The fixed core of a small brushless motor joins stator, bearings and aircraft, and 200,000 are needed a year. Heights count from the mounting face: four M2 screws on a 12 mm circle enter by 3.5 mm, inside a 16.8 mm collar; two 5 × 2.5 mm ball bearings for a 2 mm shaft have their outer faces at 0 and 11.4 mm; the stator, 6.6 mm in bore and 6 mm high, spans 5.4 to 11.4 mm, with windings hanging 1.4 mm below it; an 18 mm bell turns from 4.9 mm up, and three 1.1 mm wires must pass down one side, midway between two screws. It holds 14 mN·m and 1.2 N of upward pull at up to 20,000 rpm.

Both bearings must share one axis with the stator, so the part is turned from 6061-T6 bar, then drilled, tapped and slotted. Aluminium also leads heat out of the windings.

The flange is 16.4 mm across and 3.6 mm thick. That holds the full 3.5 mm of screw and stays 0.4 mm below the hanging windings. A 7.6 mm step ends at 5.4 mm and sets the stator's height.

The tube above it is 6.56 mm across, which leaves 0.02 mm a side for adhesive. The bond carries 14 mN·m over π × 6.56 × 6 = 124 mm² at 3.3 mm radius, about 0.03 MPa.

The bearing seats are 4.994 mm for a light press. The 4.2 mm bore between them leaves a shoulder behind each bearing. A slot 4.2 mm wide lets the three wires through and leaves over 1 mm of metal to the nearest threads.

The model, in CadQuery:

```python
"""Motor base."""

import cadquery as cq

SEAT_Z = 26.6
BASE_D, BASE_H, BASE_STEP_D, BASE_BORE = 16.4, 3.6, 7.6, 4.2
MOUNT_PCD = 12
MOUNT_THREAD = 2
WIRE_SLOT_W, WIRE_SLOT_R, WIRE_SLOT_CORNER_R = 4.2, 4.3, 1.6
BEARING_D = 5
BEARING_H = 2.5
BEARING_SEAT_D = BEARING_D - 0.006  # N6
STATOR_Z = 32
STATOR_H = 6
STATOR_BORE = 6.6
GLUE_GAP = 0.04
STACK_TOP_Z = STATOR_Z + STATOR_H

tube_h = STACK_TOP_Z - SEAT_Z
bearing_seat = cq.Workplane("XY").circle(BEARING_SEAT_D / 2).extrude(BEARING_H)
mount_holes = (
    cq.Workplane("XY")
    .polarArray(MOUNT_PCD / 2, 45, 360, 4)
    .circle(MOUNT_THREAD / 2)
    .extrude(BASE_H)
)
wire_slot = (
    cq.Workplane("XY")
    .box(BASE_D, WIRE_SLOT_W, BASE_H, centered=(True, True, False))
    .edges("|Z")
    .fillet(WIRE_SLOT_CORNER_R)
    .translate((-WIRE_SLOT_R - BASE_D / 2, 0, 0))
)

result = (
    cq.Workplane("XY")
    .circle(BASE_D / 2)
    .extrude(BASE_H)
    .union(cq.Workplane("XY").circle(BASE_STEP_D / 2).extrude(STATOR_Z - SEAT_Z))
    .union(cq.Workplane("XY").circle(STATOR_BORE / 2 - GLUE_GAP / 2).extrude(tube_h))
    .cut(cq.Workplane("XY").circle(BASE_BORE / 2).extrude(tube_h))
    .cut(bearing_seat)
    .cut(bearing_seat.translate((0, 0, tube_h - BEARING_H)))
    .faces("<Z or >Z")
    .edges()
    .chamfer(0.2)
    .cut(mount_holes)
    .cut(wire_slot)
)
```
